A small motor must run dry at 3 m depth (0.3 bar). Design its casing. Datum: motor's front face at z 0, propeller toward +z, in mm.

- Motor: 24.4 across, 30.8 long, front boss 6.4 x 1.7, shaft 2; two M3 threads, 3 deep, at y ±8.5, for sealing screws M3 x 6 with 6 mm heads.
- Lip seal on the shaft: 2 x 7 x 4, with grease behind it.
- Rear cap: spigot 24.4, with a 1.5 O-ring on a 22.1 groove at z -33.1, shoulder at z -40.5. Two screw heads, 3 across, stand out from it at z -37, y ±, and lock it.
- Clamps hold the outside at 27 across.
- A guard cup fits over the front: bore 22 at z 8, widening to 27.5 at z 1, with two 2.2 tapping screws at x ±7.8, entering 4.5.
- Thrust 0.87 N, torque up to 10 mN m.
- 240 a year.

What matters most is that the seal runs true to the shaft, so the 7 mm seal seat and the 6.5 mm pilot for the motor's boss are turned on one axis, though they open at opposite ends. Acetal machines cleanly and hardly swells in water, where nylon would grow and lose the fit. A 5 mm pocket between seal and boss holds the grease.

The bore is 24.5 mm, leaving a 1.25 mm wall; 0.3 bar puts only 0.03 x 13.5 / 1.25 = 0.3 MPa on it. In that bore the O-ring has 1.2 mm for its 1.5 mm cord, a 20% squeeze. Behind it the mouth opens to 25.2 mm. The ring, 25.1 mm over its groove, so passes the two 3.1 mm locking holes uncut and is squeezed only at the taper.

Two milled seats at z 4 let the sealing screws reach 2 mm into the motor's threads. The guard's pilot holes are 5.5 mm deep and blind, so they open no path to the motor.

The part in FreeCAD (millimetres):

```python
"""Motor housing."""

import FreeCAD as App
import Part
from FreeCAD import Vector

SIDES = (-1, 1)  # either side of the axis
ST22_PILOT = 1.75
BODY_D, BORE_D, MOUTH_Z = 27, 24.5, -40.5
MOUTH_D, LEAD_IN_Z = 25.2, (-35.3, -34.4)  # the wider mouth lets the O-ring pass the cap screws' holes uncut
NOSE_D, NOSE_Z, CONE_Z = 21.5, 8, 1
BOSS_BORE, BOSS_DEPTH, GREASE_D, SEAL_D, SEAL_W = 6.5, 2, 5, 7, 4  # rotary shaft seal 2 x 7 x 4
NOSE_SCREW_R, NOSE_PILOT = 7.8, 5.5
MOTOR_SCREW_R = 8.5
NOTCH_W, NOTCH_Z, MOTOR_SCREW_HOLE = 7, 4, 3.2  # seats of the two sealing screws that hold the motor against torque and thrust
LOCK_Z = -37
LOCK_HOLE = 3.1


def turned(profile):
    """A solid of revolution about z from (radius, z) points."""
    points = [Vector(x, 0, z) for x, z in profile]
    face = Part.Face(Part.makePolygon(points + points[:1]))
    return face.revolve(Vector(0, 0, 0), Vector(0, 0, 1), 360)


r, bore = BODY_D / 2, BORE_D / 2
housing = turned([(MOUTH_D / 2 + 0.15, MOUTH_Z), (r, MOUTH_Z), (r, CONE_Z), (NOSE_D / 2, NOSE_Z),
                  (SEAL_D / 2 + 0.3, NOSE_Z), (SEAL_D / 2, NOSE_Z - 0.6), (SEAL_D / 2, NOSE_Z - SEAL_W),  # seal seat with its lead-in
                  (GREASE_D / 2, NOSE_Z - SEAL_W), (GREASE_D / 2, BOSS_DEPTH), (BOSS_BORE / 2, BOSS_DEPTH), (BOSS_BORE / 2, 0),  # grease pocket, and pilot for the motor's boss
                  (bore, 0), (bore, LEAD_IN_Z[1]), (MOUTH_D / 2, LEAD_IN_Z[0]), (MOUTH_D / 2, MOUTH_Z + 0.4)])  # lead-in for the O-ring
housing = housing.cut(Part.makeCylinder(LOCK_HOLE / 2, BODY_D + 2, Vector(0, -(BODY_D + 2) / 2, LOCK_Z), Vector(0, 1, 0)))
for s in SIDES:
    housing = housing.cut(Part.makeCylinder(ST22_PILOT / 2, NOSE_PILOT, Vector(s * NOSE_SCREW_R, 0, NOSE_Z - NOSE_PILOT)))

# a notch with a round inner end, open to the outside
w, y = NOTCH_W / 2, MOTOR_SCREW_R
left, right = Vector(-w, y, NOTCH_Z), Vector(w, y, NOTCH_Z)
out = Vector(0, NOTCH_W, 0)
notch = Part.Face(Part.Wire([
    Part.Arc(left, Vector(0, y - w, NOTCH_Z), right).toShape(),
    Part.makeLine(right, right + out),
    Part.makeLine(right + out, left + out),
    Part.makeLine(left + out, left),
])).extrude(Vector(0, 0, NOSE_Z))
housing = housing.cut(notch)
housing = housing.cut(notch.rotated(Vector(0, 0, 0), Vector(0, 0, 1), 180))
for s in SIDES:
    housing = housing.cut(Part.makeCylinder(MOTOR_SCREW_HOLE / 2, NOTCH_Z + 1, Vector(0, s * MOTOR_SCREW_R, -1)))

result = housing
Part.show(result)
```
